The casing encloses a 24 V coil on an air valve and keeps out dust and water jets, IP65. Zero is the coil's centre: X toward the valve, Z up, in mm.

Inside are a bobbin 25.34 long and 23.2 across, and a steel yoke 29.9 long and 22 wide, from Z 15.5 to -11.5. A nylon carrier, 6.8 x 19 and 1.2 thick, lies on the yoke at X 6 and holds the two live blades. Three plug blades leave the top face, Z 20.5, at X 6, Y ±5.5 and X -8, Y 0. An M3 insert, 4 across and 5 deep, sits at X 0 and takes the plug's screw.

A 10 mm tube runs through, with a 10 x 1 O-ring at each end. At X 17.75 the casing rests on the valve, round a collar 17 across and 1.5 thick. At X -17.75 a spring washer, 13 x 21, presses on it, and the nut's 12.6 hub reaches in 1.4.

The valve may be 32 wide. The winding gives off about 2 W in up to 50 °C. Output: 30,000 a year.

A casing fitted afterwards would need joints round the blades and trap air round the wire. I mould it straight over the wound bobbin, yoke, carrier, blades and insert. This fixes them all and leads the heat out. PA6-GF30 V0 is stiff, stands the warm coil and does not feed a flame.

The block is 26 mm wide at the top and 25.4 mm at the bottom, for draft. That leaves 1.2 mm of plastic beside the bobbin's cheeks, at least 1.7 mm beside the yoke and 2.5 mm under its feet.

Water could still reach the yoke through the bore. At each end a seat 11.6 mm across leaves the O-ring 0.8 mm on the 10 mm tube, a squeeze of 20%. A short cone leads the ring in. Outside the seats, recesses 1.6 mm deep take the collar, at 17.6 mm across, and the nut's hub, at 13 mm.

Two grooves, 3 mm wide and 3.5 mm deep, thin the heavy lower corners.

The model, in CadQuery:

```python
"""Coil casing."""

import math
import cadquery as cq

DRAFT = 1
BORE_DRAFT = 0.5
EDGE = 0.5
SEAM = 0.2
WIDTH = 26
COIL_L, COIL_TOP, COIL_BOTTOM = 35.5, 20.5, -14
COVER, RECESS_D, RECESS_L, NUT_INSERT_D, NUT_INSERT_L = 2.8, 17.6, 1.6, 4, 5
COIL_SEAL_D = 11.6  # an O-ring at each end keeps water off yoke and bore
YOKE_T, YOKE_W, YOKE_BEND, YOKE_FOOT = 2.28, 22, 1.2, -11.5
YOKE_L, YOKE_TOP = COIL_L - 2 * COVER, COIL_TOP - NUT_INSERT_L
EARTH_HOLE, LEAD_W, LEAD_T, START_SLOT = 2.3, 1.2, 0.5, 0.4
LEAD_SLOT_L, LEAD_SLOT_W = 4.5, 2.9  # they lie along the flux, to leave it iron
CARRIER_L, CARRIER_W, CARRIER_GRIP = 6.8, 19, 0.08
BOBBIN_L, BOBBIN_D, CHEEK_D, CHEEK_T, WINDING_D = YOKE_L - 2 * YOKE_T, 12.2, 23.2, 1.2, 22.6
WAVE_BORE = 13
BLADE_W, BLADE_T, BLADE_H, BLADE_ROOT, TAIL_W = 6.3, 0.8, 12, 3.8, 2.2
ANCHOR_D = 1.6  # the casing flows through each blade's root
POLES, EARTH = [(6, -5.5), (6, 5.5)], (-8, 0)
LEAD_SLOTS = [(x, y + math.copysign(LEAD_T / 2, y)) for x, y in POLES]  # each round a tail and its lead


def lean(length, angle=DRAFT):
    return length * math.tan(math.radians(angle))


def revolved(*points):
    """The solid of an outline of (x, radius), turned about x."""
    return cq.Workplane("XY").polyline(points).close().revolve(360, (0, 0, 0), (1, 0, 0))


def start_lead():
    """The wire's start comes up a slot in the cheek, clear of the layers, and runs back over their tape."""
    x = POLES[0][0]
    return (
        cq.Workplane("XY")
        .box(BOBBIN_L / 2 - CHEEK_T + START_SLOT - x, LEAD_W, 10, centered=False)
        .translate((x, BOBBIN_D / 2 + 0.1, 0))
    )


def make_winding():
    """The wound bobbin, with the wire's start and finish."""
    half = BOBBIN_L / 2
    flank = [
        (half - CHEEK_T + lean((d - BOBBIN_D) / 2), d / 2) for d in (CHEEK_D, WINDING_D)
    ]
    right = [(half, 0), (half, CHEEK_D / 2)] + flank
    wound = revolved(*right, *[(-x, r) for x, r in reversed(right)])
    # start and finish, skeined, rise through the carrier to the blades' eyes, where they are soldered in the open
    leads = (
        cq.Workplane("XY", origin=(0, 0, BOBBIN_D / 2))
        .pushPoints([(x, y + math.copysign((BLADE_T + LEAD_T) / 2, y)) for x, y in POLES])
        .rect(LEAD_W, LEAD_T)
        .extrude(COIL_TOP - BLADE_ROOT / 2 - BOBBIN_D / 2)
    )
    return wound.union(start_lead()).union(leads)


def make_blade_carrier():
    """Holds the two live blades until the coil is moulded, and sleeves their tails and leads through the yoke."""
    sleeves = (
        cq.Workplane("XY", origin=(0, 0, YOKE_TOP))
        .pushPoints(LEAD_SLOTS)
        .slot2D(LEAD_SLOT_L + CARRIER_GRIP, LEAD_SLOT_W + CARRIER_GRIP)
        .extrude(-YOKE_T)
    )
    return (
        cq.Workplane("XY", origin=(POLES[0][0], 0, YOKE_TOP))
        .rect(CARRIER_L, CARRIER_W)
        .extrude(NUT_INSERT_L - BLADE_ROOT)
        .edges("|Z")
        .fillet(1)
        .union(sleeves)
        .edges("<Z")
        .chamfer(SEAM)
    )


def bent(length, top, radius):
    """A block on the yoke's foot, its upper corners rounded."""
    return (
        cq.Workplane("XY", origin=(0, 0, YOKE_FOOT))
        .rect(length, YOKE_W)
        .extrude(top - YOKE_FOOT)
        .edges("|Y and >Z")
        .fillet(radius)
    )


def make_yoke():
    top = cq.Workplane("XY", origin=(0, 0, YOKE_TOP))
    slots = top.pushPoints(LEAD_SLOTS).slot2D(LEAD_SLOT_L, LEAD_SLOT_W).extrude(-YOKE_T)
    earth = (
        cq.Workplane("XY", origin=(*EARTH, YOKE_TOP)).circle(EARTH_HOLE / 2).extrude(-YOKE_T)
    )
    return (
        bent(YOKE_L, YOKE_TOP, YOKE_BEND + YOKE_T)
        .cut(bent(BOBBIN_L, YOKE_TOP - YOKE_T, YOKE_BEND))
        .cut(slots)
        .cut(earth)
    )


def blade_outline():
    half = [(TAIL_W / 2, -NUT_INSERT_L - YOKE_T), (TAIL_W / 2, -BLADE_ROOT), (BLADE_W / 2, -BLADE_ROOT),
            (BLADE_W / 2, BLADE_H - 1), (BLADE_W / 2 - 1, BLADE_H)]
    return half + [(-x, z) for x, z in reversed(half)]


def make_blade():
    return (
        cq.Workplane("XZ")
        .polyline(blade_outline())
        .close()
        .moveTo(0, -BLADE_ROOT / 2)
        .circle(ANCHOR_D / 2)
        .extrude(BLADE_T / 2, both=True)
    )


def make_nut_insert():
    return (
        cq.Workplane("XY", origin=(0, 0, COIL_TOP)).circle(NUT_INSERT_D / 2).extrude(-NUT_INSERT_L)
    )


def coil_inserts():
    blades = [make_blade().translate((x, y, COIL_TOP)) for x, y in POLES]
    earth = make_blade().rotate((0, 0, 0), (0, 0, 1), 90).translate((*EARTH, COIL_TOP))
    return [make_nut_insert(), make_yoke(), make_winding(), make_blade_carrier(), *blades, earth]


def mouth(recess):
    """One end of the bore, as (depth, radius): a recess, then the seal's bore with its edge broken."""
    return [
        (0, recess / 2),
        (RECESS_L, recess / 2 - lean(RECESS_L)),
        (RECESS_L, (COIL_SEAL_D + EDGE) / 2),
        (RECESS_L + EDGE / 2 / math.tan(math.radians(40)), COIL_SEAL_D / 2),
    ]


def coil_block():
    foot = WIDTH / 2 - lean(COIL_TOP - COIL_BOTTOM, BORE_DRAFT)  # draft on the sides
    block = (
        cq.Workplane("YZ")
        .polyline([(-foot, COIL_BOTTOM), (foot, COIL_BOTTOM), (WIDTH / 2, COIL_TOP), (-WIDTH / 2, COIL_TOP)])
        .close()
        .extrude(COIL_L / 2, both=True)
        .edges()
        .fillet(EDGE)
    )
    # for the tube's collar, the nut's hub and the seals
    end = COIL_L / 2
    bore = revolved(
        (-end, 0),
        *[(depth - end, r) for depth, r in mouth(WAVE_BORE)],
        *[(end - depth, r) for depth, r in reversed(mouth(RECESS_D))],
        (end, 0),
    )
    # two grooves thin the lower corners
    grooves = (
        cq.Workplane("XY", origin=(0, 0, COIL_BOTTOM))
        .pushPoints([(0, -9), (0, 9)])
        .slot2D(BOBBIN_L - 2 * CHEEK_T, 3)
        .extrude(3.5, taper=5)
    )
    return block.cut(bore).cut(grooves)


casing = coil_block()
for piece in coil_inserts():
    casing = casing.cut(piece)

result = casing
```
